When a robot drives into a post, the blow on its bumper has to reach the metal frame without loading the plastic hull between them. Two of these parts do that at each end, 35 mm either side of the centre line: each stands between a frame bracket and the bumper's seat, whose faces are 59 mm apart, with an M8 screw through it that pulls the two together. On the way it crosses a 24 mm hole in the hull's wall, which may shift 2 mm any way, and a foam pad cut to fit seals round it. The worst push is 720 N on the bumper, 168 mm off the centre line, in rain and mud; 200 are made a year.

The push tips the bumper about its posts. The nearer one takes 720 x (168 + 35) / 70 = 2.1 kN in compression, while the farther is unloaded by 1.4 kN, which its screw must hold.

A plain post does this: 20 mm drawn aluminium bar, drilled 9 mm for the M8 screw and parted at 59 mm in one chucking. The push puts 8 MPa on its 250 mm² section. The screw's clamp puts on more: about 15 kN, usual for a well-tightened M8 of class 8.8, makes 60 MPa. Together that is 68 MPa, far below the 240 at which 6061-T6 bar yields. The diameter is set by the hull's hole: 20 mm leaves 2 mm all round, as much as the wall may shift, so the hull doesn't bear on it.

The broad, square end faces also steady the bumper against rocking. A smooth round outside lets the foam seal. Tumbling takes off the burrs.

The model, in build123d:

```python
"""Bumper spacer. A post from the bracket, through the tub's wall, to the bumper."""

from build123d import *

AXLE_X = 316
BUMPER_STEPS = [(431, 152), (416, 74)]  # back face, half width
PAD_POCKET = 10
BUMPER_SPACER_D = 20  # posts through wall and pad
SHEET_T = 3
CHEEK_W = 72
BRACKET_X0, BRACKET_T = AXLE_X + CHEEK_W / 2 + SHEET_T, 12
BUMPER_SPACER_L = BUMPER_STEPS[1][0] + PAD_POCKET - BRACKET_X0 - BRACKET_T
CLEAR = {2: 2.4, 3: 3.4, 4: 4.5, 5: 5.5, 6: 6.6, 8: 9}
UP = (Align.CENTER, Align.CENTER, Align.MIN)

with BuildPart() as post:
    Cylinder(BUMPER_SPACER_D / 2, BUMPER_SPACER_L, align=UP)
    Hole(CLEAR[8] / 2)

result = post.part
```
